A small geared motor turns a valve through a coupling. This part holds the motor at a distance from the valve's wall, along with two sensors that read its position.

Datum: the shaft's axis, with distances from the wall.
- Four pillars end at 28, at x ±17, y ±23, each tapped M3.
- Motor on the far side: 37 mm face, centring boss 12 across and 3 long, four M3 threads on a 31 mm circle at 45°. Mass 0.28 kg, torque up to 2.4 N m.
- A coded disc on the shaft, 36 across, turns between 18 and 20. Its 14 mm hub ends at 27.5.
- Two reflective sensors face the disc. Each is held by an M2 screw at x 0, y ±21.
- The valve's shaft and the motor's must line up within 0.8.
- In the wall, the pillars' M3 screws pass through 3.4 holes, and the valve's 12 mm boss sits in a 12.2 hole.
- 800 a year.

Everything the part carries is a hole in one plane, so it can be a flat plate: 6061 aluminium, laser-cut, then drilled and tapped. No bend is needed.

It measures 44 x 56, which leaves 5 mm outside the pillar screws' centres. A thickness of 4 takes the motor's 3 mm boss without letting it reach the hub, and gives the M2 sensor screws enough thread.

The 12.2 centre hole fits the boss and centres the motor on the plate, with 0.1 of play a side. The pillars' screws add 0.2 in the plate and 0.2 in the wall, and the valve's boss adds 0.1. That makes 0.6 at worst, which is inside 0.8 and leaves 0.2 for errors in the holes' places.

The torque is no trouble. At 2.4 N m each motor screw, 15.5 out, takes 39 N. Each pillar, 28.6 out, takes 21 N.

The motor's screws enter from the disc's side and the pillars' from the motor's side. So motor, sensors and disc can be built up as one unit before it goes to the valve.

CAD program (FreeCAD, mm):

```python
"""Actuator plate."""

import math
import FreeCAD as App
import Part
from FreeCAD import Vector

CLEARANCE = {2: 2.4, 2.2: 2.7, 2.5: 2.9, 2.9: 3.3, 3: 3.4, 4: 4.5, 6: 6.6}


def ring(r, angles, centre=(0, 0), z=0):
    return [Vector(centre[0] + r * math.cos(math.radians(a)), centre[1] + r * math.sin(math.radians(a)), z) for a in angles]


SPACER_L = 28
ACTUATOR_T = 4
CODE_R = 13
EYES = [Vector(0, s * (CODE_R + 8), SPACER_L) for s in (-1, 1)]

SPACER_SCREWS = [Vector(x, y, SPACER_L) for x in (-17, 17) for y in (-23, 23)]
GEARMOTOR_SCREWS = ring(15.5, (45, 135, 225, 315), z=SPACER_L)


def holes(points, d):
    """Holes right through the plate, from points on its underside."""
    return [Part.makeCylinder(d / 2, ACTUATOR_T + 2, p - Vector(0, 0, 1)) for p in points]


plate = Part.makeBox(44, 56, ACTUATOR_T, Vector(-22, -28, SPACER_L))
plate = plate.makeFillet(4, [e for e in plate.Edges if e.BoundBox.ZLength > ACTUATOR_T / 2])
plate = plate.cut(
    holes([Vector(0, 0, SPACER_L)], 12.2)
    + holes(SPACER_SCREWS, CLEARANCE[3])
    + holes(GEARMOTOR_SCREWS, CLEARANCE[3])
    + holes(EYES, 2)  # tapped M2
)

result = plate
Part.show(result)
```
